- The thumb rests on this piece and steers a camera's pan and tilt with it, without looking.
- Datum: the joystick's pivot, heights along its upright stem.
- Below: a plastic neck, Ø5.2, ends at 9.9. Its socket has three ribs that leave Ø2.8 free, and the stem's end fills it up to 7.5. The joint is glued.
- Round it: a raised bezel on the housing, top face at 8.2, bore Ø13.8, top edge about Ø15.5.
- Motion: at least 15° in every direction. The mechanism's own stop at 23° must never be reached, even under a hard thumb push.
- Outdoors, sometimes with gloves.
- 3,000 a year.

The cap has to act as the joystick's stop, and its underside does that. A flat of 4.33 mm radius sits on the neck at 9.9 mm. Tilted by 17°, its edge comes down to 9.9 cos 17° − 4.33 sin 17° = 8.2 mm, the height of the bezel. It lands 7.0 mm from the axis, just outside the bezel's bore. Beyond that edge the underside slopes up to the full 10.6 mm diameter, so nothing else touches first.

It is moulded in PC-ABS, parted at its widest line. The top has a dish 7.4 mm across and 0.5 mm deep, with studs 0.3 mm high for grip. Four notches break the rim on the diagonals, so the arcs left between them mark pan and tilt for the thumb.

A 2.7 mm peg, 2 mm long, enters the neck and leaves 0.4 mm above the stem's end for glue.

The part in CadQuery (millimetres):

```python
"""Joystick cap. z = 0 is its flat underside, which sits on the neck 9.9 above the joystick's pivot; z runs up along the stem."""

import cadquery as cq
from math import cos, hypot, radians, sin

SEAM_Y = 10.5  # from the axis of the handle that carries the joystick to the seat of the joystick's board and its liner
GAP = 0.2
RIB_GRIP = 0.2
GLUE = 0.1
FACE_Y = -24
BEZEL_H = 0.9
PIVOT_H = 5
STICK_D = 3
STEM_H = 7.5
STICK_TILT = 17  # here the cap lands on the bezel, before the module's own stop
NECK_Z1 = 9.9
THUMB_D, THUMB_H, THUMB_UNDER, THUMB_DISH_D, THUMB_DISH, THUMB_NOTCH, STUD_PITCH = 10.6, 3.7, 1.3, 7.4, 0.5, 2.8, 0.95
BOARD_T = 1
LINER_T = 0.2
MAIN_Y = -SEAM_Y - LINER_T - BOARD_T


def level(z):
    return cq.Workplane("XY", origin=(0, 0, z))


r, dish, tilt = THUMB_D / 2, THUMB_H - THUMB_DISH, radians(STICK_TILT)
heel = (NECK_Z1 * cos(tilt) - (MAIN_Y - PIVOT_H - FACE_Y + BEZEL_H)) / sin(tilt)  # the edge that lands on the bezel
cap = (
    cq.Workplane("XZ")
    .polyline([(0, 0), (heel, 0), (r, THUMB_UNDER), (r - 0.1, THUMB_H - 0.3), (r - 0.4, THUMB_H), (THUMB_DISH_D / 2 + 0.2, THUMB_H), (THUMB_DISH_D / 2, dish), (0, dish)])
    .close()
    .revolve(360, (0, 0, 0), (0, 1, 0))
)
notches = level(dish).polarArray(r, 45, 360, 4).rect(r, THUMB_NOTCH).extrude(THUMB_DISH)

grid = [((i - 3.5) * STUD_PITCH, (j - 3.5) * STUD_PITCH) for i in range(8) for j in range(8)]
studs = (
    level(dish)
    .pushPoints([p for p in grid if hypot(*p) < THUMB_DISH_D / 2 - 0.3])
    .circle(0.36)
    .extrude(0.3, taper=30)
)
peg = level(0).circle((STICK_D - RIB_GRIP - GLUE) / 2).extrude(-(NECK_Z1 - STEM_H - 2 * GAP))

result = cap.cut(notches).union(studs).union(peg)
```
